A disc is wanted to hold the centre contact of a 50 ohm coaxial jack on its axis, up to 4200 MHz. Counted from the jack's front face, it sits in a 14.5 mm bore between a pressed-in ring that ends at 16 mm and a shoulder at 20 mm; ring and shoulder both have a 10 mm bore. The centre contact is 4.35 mm across, is pushed in from the rear and has a 5.4 mm collar that must stop against the disc. The line on either side is air, and the sudden steps in diameter add capacitance that the disc should help to cancel. A wire is soldered to the contact close by. Production is 40,000 a year, for use from -40 to +60 °C.

PTFE suits both the signal and the soldering iron. With its permittivity of 2.1, a 4.35 mm conductor in a 14.5 mm bore gives 60/√2.1 x ln(14.5/4.35) = 50 ohm, so the disc can fill the whole bore.

It is 4 mm thick, the distance from ring to shoulder, and 14.45 mm across, so it drops in and is held by its faces. The hole is 4.25 mm, 0.1 mm under the contact, and grips it. The contact's collar then stops on the flat rear face.

A recess 10 mm across and 1 mm deep faces the plug. The air in it lowers the capacitance just where the conductor's diameter jumps, and so makes up for part of the step. It leaves 3 mm of material round the contact.

The disc is turned from rod, with no undercuts.

CAD program (CadQuery, mm):

```python
"""Insulator. z = 0 is the face towards the plug, 16 mm behind the jack's front face; z runs to the rear."""

import cadquery as cq

OUTER_D = 10
INSULATOR_D, INSULATOR_T = 14.5, 4  # 4.35 in 14.5 of PTFE is 50 ohm
INSULATOR_RECESS = 1
INSULATOR_OD, INSULATOR_BORE = INSULATOR_D - 0.05, 4.25  # the bore grips the centre contact

insulator = (
    cq.Workplane("XY")
    .circle(INSULATOR_OD / 2)
    .circle(INSULATOR_BORE / 2)
    .extrude(INSULATOR_T)
    .cut(cq.Workplane("XY").circle(OUTER_D / 2).extrude(INSULATOR_RECESS))
)

result = insulator
```
